- Rear top plate of a spraying drone's frame: joins two beams, a crossbeam and two arm hinges, and carries cowl and electronics.
- Datum: centreline, y aft, mm; all mirrored in x.
- Beam, 30 wide at x 190: M6 at y 208, 250; 10 mm pin at y 229. Crossbeam: M6 at (82, 350), (104, 350).
- Hinge: M6 at (161.2, 331.4), (189.4, 292.5), (195.1, 356.1), (223.4, 317.2); 8 mm pins at (178.2, 343.7), (210.4, 307.8); 28 mm cable way at (191.7, 325.1).
- Cowl M5: (84, 384), (190, 432); its rim stands on the plate and reaches (138, 322), (200, 301), (238, 368), (222, 432), (188, 462), (132, 474) and (42, 474). M4: hub (79, 404), radio (41, 350), radar (22, 467), its lead at x 0. Cables, 28 mm: (112, 408).
- Clear the tank, which reaches (95, 309) and (167, 215), and load cells ending at y 184.
- Loads: 7.3 kN on a hinge's two pins; 5.2 kN on a beam pin, whose tapered end leaves 0.5 mm of plate unloaded.
- Wet, outdoors. 400 a year.

The loads act in the plate's plane and enter at the pins, so this is a flat plate sized by bearing. In 3 mm sheet the beam pin bears on 2.5 mm: 5,200 / (10 x 2.5) = 208 MPa. A hinge's two pins give 7,300 / (2 x 8 x 3) = 152 MPa. In 2 mm sheet the beam pin would reach 347 MPa, so I take 3 mm 6061-T6.

The laser cuts the outline and the clearance holes without a tool. The six pin holes are drilled on the mill in one set-up, because pins share a load only if their holes match. The hub's M4 holes are tapped in the plate.

A prong 34 mm wide runs forward over each beam and stops at y 188, 4 mm short of the load cell. Between the prongs the edge follows the tank 6 to 11 mm away. The cowl's holes are 6.2 mm, for the scatter of moulded bosses. Edges are broken and the plate is anodised against the wet.

The part in FreeCAD (millimetres):

```python
"""Tail deck."""

import math
import FreeCAD as App
import Part
from FreeCAD import Vector

CLEAR = {4: 4.5, 6: 6.6}
BEAM_W = 30
BEAM_H = 60
BEAM_X = 190
BEAM_BOLTS = (208, 250)
CROSS_Y = 350
CROSS_BOLTS = (-104, -82, 82, 104)
BEAM_DOWEL, BEAM_DOWEL_Y = 10, 229  # it takes the 5.2 kN of a rear rotor's lift
PLATE, HORN_END = 3, 188
BEAM_TOP = BEAM_H / 2
DECK_WAY = (112, 408)
DECK_WAY_D = 28
PIN_X, PIN_Y, HEADING = 251, 320, 36
ARM_Y = -39
BASE_SCREWS = [(x, y) for x in (-66, -24) for y in (-62, -14)]
BASE_DOWEL, BASE_DOWELS = 8, [(-45, -62), (-40, -14)]  # they take an arm's 7.3 kN a face at 150 MPa of bearing
RISER = (-45, ARM_Y)
RISER_D = 28
HUB_Y = 404
CASE_SCREW = 79
REAR_RADAR_Y, REAR_RADAR_SCREW = 467, 22
RADIO_SCREW = 41
COWL_HOLE = 6.2  # in the decks, wide enough for the scatter of the moulded bosses
TAIL_BOSSES = [(84, 384), (190, 432)]


def both_sides(half):
    """A closed outline from its right half."""
    return [*half, *((-p[0], *p[1:]) for p in reversed(half) if p[0])]


def elbow(a, b, c, radius):
    """Start, middle and end of the arc that rounds the corner b."""
    u, v = (b - a).normalize(), (c - b).normalize()
    half = u.getAngle(v) / 2
    reach = radius * math.tan(half)
    return b - u * reach, b + (v - u).normalize() * (radius * (1 / math.cos(half) - 1)), b + v * reach


def outline(corners, z):
    """A face from corners (x, y, radius)."""
    points = [Vector(x, y, z) for x, y, _ in corners]
    turns = [elbow(points[k - 1], p, points[(k + 1) % len(points)], corners[k][2]) for k, p in enumerate(points)]
    edges = []
    for turn, following in zip(turns, turns[1:] + turns[:1]):
        edges.append(Part.Arc(*turn).toShape())
        edges.append(Part.LineSegment(turn[-1], following[0]).toShape())
    return Part.Face(Part.Wire(edges))


def plan(x, y):
    """A point given from the fold pin, in frame coordinates."""
    c, s = math.cos(math.radians(HEADING)), math.sin(math.radians(HEADING))
    return PIN_X + c * x + s * y, PIN_Y + s * x - c * y


def pierce(d, spots):
    return [Part.makeCylinder(d / 2, PLATE + 2, Vector(x, y, BEAM_TOP - 1)) for x, y in spots]


def dowel_holes():
    """All six are drilled in one set-up, to 0.02 of their places, and the spring pins take up 0.1."""
    return pierce(BEAM_DOWEL, both_sides([(BEAM_X, BEAM_DOWEL_Y)])) + pierce(BASE_DOWEL, both_sides([plan(*spot) for spot in BASE_DOWELS]))


def deck_holes():
    beam_bolts = both_sides([(BEAM_X, y) for y in BEAM_BOLTS]) + [(x, CROSS_Y) for x in CROSS_BOLTS]
    base_screws = both_sides([plan(*spot) for spot in BASE_SCREWS])
    holes = pierce(CLEAR[6], beam_bolts + base_screws)
    holes += pierce(DECK_WAY_D, both_sides([DECK_WAY]))
    holes += pierce(RISER_D, both_sides([plan(*RISER)]))
    holes += pierce(COWL_HOLE, both_sides(TAIL_BOSSES))
    holes += pierce(CLEAR[4], both_sides([(REAR_RADAR_SCREW, REAR_RADAR_Y), (RADIO_SCREW, CROSS_Y)]))
    holes += dowel_holes()
    holes += pierce(4, both_sides([(CASE_SCREW, HUB_Y)]))
    return holes


BEAM_IN, BEAM_OUT = BEAM_X - BEAM_W / 2 - 2, BEAM_X + BEAM_W / 2 + 2
TANK_BAY, HAUNCH_Y = (102, 318, 10), 225


def make_tail_deck():
    half = [TANK_BAY, (BEAM_IN, HAUNCH_Y, 10), (BEAM_IN, HORN_END, 5), (BEAM_OUT, HORN_END, 5), (BEAM_OUT, 278, 10), (237, 310, 6), (239, 368, 10), (223, 433, 10), (189, 463, 10), (132, 476, 10)]
    deck = outline(both_sides(half + [(40, 480, 10)]), BEAM_TOP).extrude(Vector(0, 0, PLATE))
    return deck.cut(deck_holes() + pierce(10, [(0, REAR_RADAR_Y)]))


result = make_tail_deck()
Part.show(result)
```
